A pallet stacker runs on two low legs that go under the pallet. This part ends a leg and holds its pair of load rollers. 200 are needed a year.

Datum: the leg's end face, its centreline and the floor.

- The leg is a steel bar 100 wide and 60 high, its underside 18 above the floor.
- The rollers' rocking frame turns on a 20 mm pin, 105 ahead of the end face and 45 above the floor. The pin is 100 long. It has a groove 5.4 wide and 18 in diameter, 45 from its middle, by which it must be held.
- The frame is 78.3 wide. The rollers, 80 in diameter and 60 wide, reach 94 to each side of the pin.
- The pin carries 7.5 kN upward.
- A lowered fork leaves 60 to each side of the centreline and 84 above the floor.
- Of the leg, the tip enters the pallet first. Its lower edge must lie at least 35 above the floor, and it must slide off a block that it touches.

The rollers need an open pocket with a cheek on each side, and the tip has to be round. One flat bar bent to a U gives both without a weld at the tip.

The bar is S355, 10 thick and 60 high, so it continues the leg's outline. The cheeks stand 80 apart and leave 0.85 on each side of the rocking frame. At the weld to the leg the moment is 7.5 kN × 105 mm = 0.79 kN m. Two cheeks have 12,000 mm³, so the stress is 66 MPa. That counts on a weld as thick as the cheeks. Square ends, flush with the leg's sides, would leave no place for a fillet outside, and a fillet with a 5 mm throat on the inside alone would bear twice the stress. So the outer upright edge of each cheek's end has a bevel of 8 × 45°, which is filled from outside, with that fillet inside. Even if the filling stops 2 mm short of the bevel's root, the two welds make 6 + 5 = 11 mm, against the cheek's 10.

The nose is 245 long and ends in a half circle of radius 50, which slides off a block. A 15° ramp, 85 long, is milled under the tip and lifts its lower edge to 41 above the floor, against the 35 asked for.

The pin's holes are reamed through both cheeks after welding, so that they line up. An M5 set screw from above drops into the pin's groove.

The part in build123d (millimetres):

```python
"""Leg nose. The leg's end face is at x = -1250 and the tip points to -x; z = 0 is the leg's mid-height, 48 above the floor. LEG_TOP and PIVOT_Z are heights above the floor."""

import math
from build123d import *

LEG_W = 100
LEG_H = 60
LEG_TOP = 78
LEG_END, LEG_TIP = -1250, -1495
LEG_MID = LEG_TOP - LEG_H / 2
NOSE_T, NOSE_TAPER, NOSE_TAPER_LENGTH = 10, 15, 85
NOSE_BEVEL = 8  # for the weld to the leg, filled from outside
PIVOT_X, PIVOT_Z, PIVOT_D = -1355, 45, 20
PIVOT_LOCK = (PIVOT_X, (LEG_W - NOSE_T) / 2)
CUT = Mode.SUBTRACT


def span(x0, x1, y0, y1, r=0, mode=Mode.ADD):
    with Locations(((x0 + x1) / 2, (y0 + y1) / 2)):
        RectangleRounded(abs(x1 - x0), abs(y1 - y0), r, mode=mode) if r else Rectangle(abs(x1 - x0), abs(y1 - y0), mode=mode)


def shape(points, mode=Mode.ADD):
    turning = sum(a[0] * b[1] - a[1] * b[0] for a, b in zip(points, points[1:] + points[:1]))
    return Polygon(*(points if turning > 0 else points[::-1]), align=None, mode=mode)


def rod(d, z0, z1, at=((0, 0),), mode=Mode.ADD):
    with Locations(*[(x, y, (z0 + z1) / 2) for x, y in at]):
        Cylinder(d / 2, abs(z1 - z0), mode=mode)


with BuildPart() as nose:
    with BuildSketch(Plane.XY.offset(-LEG_H / 2)):
        for w, mode in ((LEG_W, Mode.ADD), (LEG_W - 2 * NOSE_T, CUT)):
            span(LEG_TIP + LEG_W / 2, LEG_END, -w / 2, w / 2, mode=mode)
            with Locations((LEG_TIP + LEG_W / 2, 0)):
                Circle(w / 2, mode=mode)
    extrude(amount=LEG_H)
    with BuildSketch(Plane.XZ):
        rise = NOSE_TAPER_LENGTH * math.tan(math.radians(NOSE_TAPER))
        shape([(LEG_TIP, -LEG_H / 2), (LEG_TIP + NOSE_TAPER_LENGTH, -LEG_H / 2), (LEG_TIP, rise - LEG_H / 2)])
        with Locations((PIVOT_X, PIVOT_Z - LEG_MID)):
            Circle(PIVOT_D / 2)
    extrude(amount=LEG_W, both=True, mode=CUT)
    rod(5, PIVOT_Z - LEG_MID, LEG_H / 2, [PIVOT_LOCK], CUT)
    uprights = nose.edges().filter_by(Axis.Z).group_by(Axis.X)[-1].sort_by(Axis.Y)  # of the cheeks' ends
    chamfer([uprights[0], uprights[-1]], NOSE_BEVEL)

result = nose.part
```
